Air in a robot's dust box must go through the filter element, not round it. The element is 100 mm wide and 37.5 high, and stands in a bay 3 mm above the floor. A partition lies 3.3 mm from one side and the box wall 3 mm from the other; both gaps grow by about 0.5 mm toward the top. The removable lid closes 6.5 mm above the element, but along its edges carries sealing foam that hangs 2 mm lower, 3 mm wide beside the partition and 6 mm beside the wall. Seal all four gaps, over at most 14 mm of the element's depth. Suction may reach 15 kPa, and the element is lifted out with its seal for changing. 1,500 a year, plus spares.

One closed frame has no corner joints to leak, and it leaves the bay with the element. It is die cut from closed-cell foam sheet 8 mm thick, with an opening of exactly 100 x 37.5 mm, and bonded round the element.

Each leg is wider than its gap, so that it stays squeezed:

- floor: 4.5 mm into 3
- partition: 4.7 into 3.3
- wall: 4.7 into 3
- lid: 8 into 6.5

The side legs widen to 5.1 mm toward the top and so follow the leaning walls. The top leg is stepped. Its middle rises to the bare lid, and its shoulders stop 2 to 3 mm lower, where they meet the lid's own foam instead of lifting it.

The top corners need squeeze too. The room under the lid's foam is 4.5 mm, and shoulders of that height would touch it without squeeze and let air past the element. So they slope from 6 mm high at their inner ends to 5 mm at their outer ends, level with the rims of partition and wall, which gives 1.5 to 0.5 mm of squeeze. A middle that ended flush with the foam's edges would not press on them either, so it reaches 1 mm past them at each end.

The 8 mm depth exceeds even the widest gap, so suction does not roll the foam out, and it leaves 6 mm of the permitted depth free.

CAD program (CadQuery, mm):

```python
"""Filter seal. A foam frame round the element, squeezed against floor, bulkhead, wall and lid.

It is drawn in the robot's coordinates: x runs from the bulkhead (the partition) to the wall, y is the height over the ground, and the bay's floor is at y = 78.
"""

import cadquery as cq

SEAL_T = 2
SEAL_GAP = 1.5
SEAL_W = 8
BOX_Y = (-182, 116)
BOX_Z = (76, 123.5)
LID_Z = BOX_Z[1] + SEAL_GAP
FILTER_Y = (10.5, 110.5)
FILTER_Z = (81, 118.5)
BULKHEAD_Y = 6

# The lid's foam hangs down to step. The middle, from a to b, reaches 1 past its edges; the shoulders press 1.5 to 0.5 into it, and end level with the rims
(y0, y1), (z0, z1), (a, b), step = FILTER_Y, FILTER_Z, (BULKHEAD_Y + SEAL_W / 2 - 1, BOX_Y[1] - SEAL_W + 1), LID_Z - SEAL_T
frame = [
    (y0 - 4.7, z0 - 4.5),
    (y1 + 4.7, z0 - 4.5),
    (y1 + 5.1, step + 0.5),
    (b, step + 1.5),
    (b, LID_Z + 1.5),
    (a, LID_Z + 1.5),
    (a, step + 1.5),
    (y0 - 5.1, step + 0.5),
]

result = (
    cq.Workplane("XY")
    .polyline(frame)
    .close()
    .moveTo((y0 + y1) / 2, (z0 + z1) / 2)
    .rect(y1 - y0, z1 - z0)
    .extrude(SEAL_W)
)
```
